The suction fan of a robot vacuum runs in an open-topped spiral housing, and this part closes it and lets the air in. Origin: the fan's axis at the housing's rim, z up.

The rim follows a spiral whose radius grows from 26.8 mm at 150° to 28.1 at 450°. It then runs straight to (−14, 27.8) and back to the start. The housing has two ears with 3.3 mm holes, at (21.5, 24) and (−26.5, −19.5), and screws go down through them into the bin.

The impeller is 48 mm across and turns at 18,000 rpm. Its blades begin 10.5 mm from the axis, and their tops are at z −0.6. Above, at z 4.2, lies the flat underside of the filter tray with a 24 mm hole on the axis. A 3 mm foam ring, 25 × 31 mm, seals between the two and wants to be squeezed by about a third. The pressure is about 1.3 kPa, in filtered air. 50,000 a year.

The load is small: 1.3 kPa on about 25 cm² is 3 N. A flat ABS moulding 1.7 mm thick is stiff enough, and being flat it keeps an even 0.6 mm over the blades. That gap matters, because the blades are open and air leaks back over them.

The outline copies the housing's rim, and two ears lie on the housing's own. The same screws then clamp cover and housing to the bin.

The inlet is 24 mm across, in line with the hole in the tray, and its upper edge flares to 25 so that the air isn't cut by a sharp corner. The blades begin just inside it.

Round the inlet a land 32 mm across stands 0.4 mm proud. It gives the foam ring a flat seat and brings the face to z 2.1. That leaves 2.1 mm for the 3 mm foam, a squeeze of 30%.

The part in build123d (millimetres):

```python
"""Fan cover. The housing's rim is at z = 11.5 here (SCROLL_H), not at 0 as in the brief; x and y are the same."""

import math
from build123d import *

DRAFT = 1  # degrees
FAN_EARS = [(21.5, 24), (-26.5, -19.5)]
SCROLL_H, COVER_T, GASKET_LAND = 11.5, 1.7, 0.4
IMPELLER_D = 48
EYE_D = 24
TONGUE = 150  # degrees
CLEAR = {2.9: 3.3, 2.2: 2.5}


def polar(r, angle, centre=(0, 0)):
    return centre[0] + r * math.cos(math.radians(angle)), centre[1] + r * math.sin(math.radians(angle))


def facing_up(face):
    return face if face.normal_at().Z > 0 else -face


def outline(*corners):
    """A closed sketch through corners (x, y) or (x, y, fillet radius); ("arc", x, y) bows the next side through that point."""
    ring, edges = [*corners, corners[0]], []
    for k, here in enumerate(corners):
        if here[0] != "arc" and ring[k + 1][0] == "arc":
            edges.append(Edge.make_three_point_arc(here[:2], ring[k + 1][1:], ring[k + 2][:2]))
        elif here[0] != "arc":
            edges.append(Edge.make_line(here[:2], ring[k + 1][:2]))
    face = Face(Wire(edges))
    for x, y, radius in (c for c in corners if len(c) == 3 and c[0] != "arc" and c[2]):
        face = face.fillet_2d(radius, [face.vertices().sort_by_distance((x, y, 0))[0]])
    return facing_up(face)


def disc(d, at=(0, 0)):
    with BuildSketch(mode=Mode.PRIVATE) as sketch:
        with Locations(at):
            Circle(d / 2)
    return sketch.face()


def hull(*circles):
    """The band round circles (x, y, r), listed anticlockwise."""
    ways = [math.degrees(math.atan2(b[1] - a[1], b[0] - a[0]) - math.acos((a[2] - b[2]) / math.dist(a[:2], b[:2])))
            for a, b in zip(circles, [*circles[1:], circles[0]])]
    corners = []
    for k, (x, y, r) in enumerate(circles):
        start, sweep = ways[k - 1], (ways[k] - ways[k - 1]) % 360
        corners += [polar(r, start, (x, y)), ("arc", *polar(r, start + sweep / 2, (x, y))), polar(r, start + sweep, (x, y))]
    return outline(*corners)


def drafted(face, z0, z1, draft=DRAFT, on=Plane.XY):
    """The face extruded from z0 to z1, narrowing on its way."""
    way = Vector(0, 0, abs(z1 - z0))
    solid = Solid.extrude_taper(face, way, draft) if draft else Solid.extrude(face, way)
    return (solid if (solid.center().Z > 0) == (z1 > z0) else solid.mirror(Plane.XY)).moved(on.location * Pos(0, 0, z0))


def pad(face, z0, z1, draft=DRAFT, on=Plane.XY):
    add(drafted(face, z0, z1, draft, on))


def pocket(face, z0, z1, draft=DRAFT, on=Plane.XY):
    add(drafted(face, z0, z1, draft, on), mode=Mode.SUBTRACT)


def bore(d, z0, z1, at=(0, 0), draft=0):
    pocket(disc(d, at), z0, z1, draft)


def turned(*profile, at=(0, 0), arc=360, start=0):
    """A profile of (r, z) corners revolved about an upright axis."""
    solid = Solid.revolve(Plane.XZ * outline(*profile), arc, Axis.Z)
    return solid.rotate(Axis.Z, start).moved(Pos(*at))


def scroll_outline(less=0):
    """The housing's rim: a volute that opens anticlockwise from its tongue, closed by two straight sides."""
    r = lambda angle: polar(IMPELLER_D / 2 + 2.8 + (angle - TONGUE) / 230 - less, angle)
    top = r(450)[1]
    return outline((*r(TONGUE), 2), ("arc", *r(210)), r(270), ("arc", *r(360)), (0, top), (-14 + 0.6 * less, top - 0.3))


def scroll_ears(z0, z1):
    for x, y in FAN_EARS:
        pad(hull((x, y, 3.6), (x * 0.72, y * 0.72, 4.5)), z0, z1, 0)
        bore(CLEAR[2.9], z0, z1, (x, y))


top = SCROLL_H + COVER_T
with BuildPart() as cover:
    pad(scroll_outline(), SCROLL_H, top, 0)
    scroll_ears(SCROLL_H, top)
    pad(disc(EYE_D + 8), top, top + GASKET_LAND, 0)
    add(turned((0, SCROLL_H), (EYE_D / 2, SCROLL_H), (EYE_D / 2, top - 0.4), (EYE_D / 2 + 0.5, top + GASKET_LAND), (0, top + GASKET_LAND)), mode=Mode.SUBTRACT)

result = cover.part
```
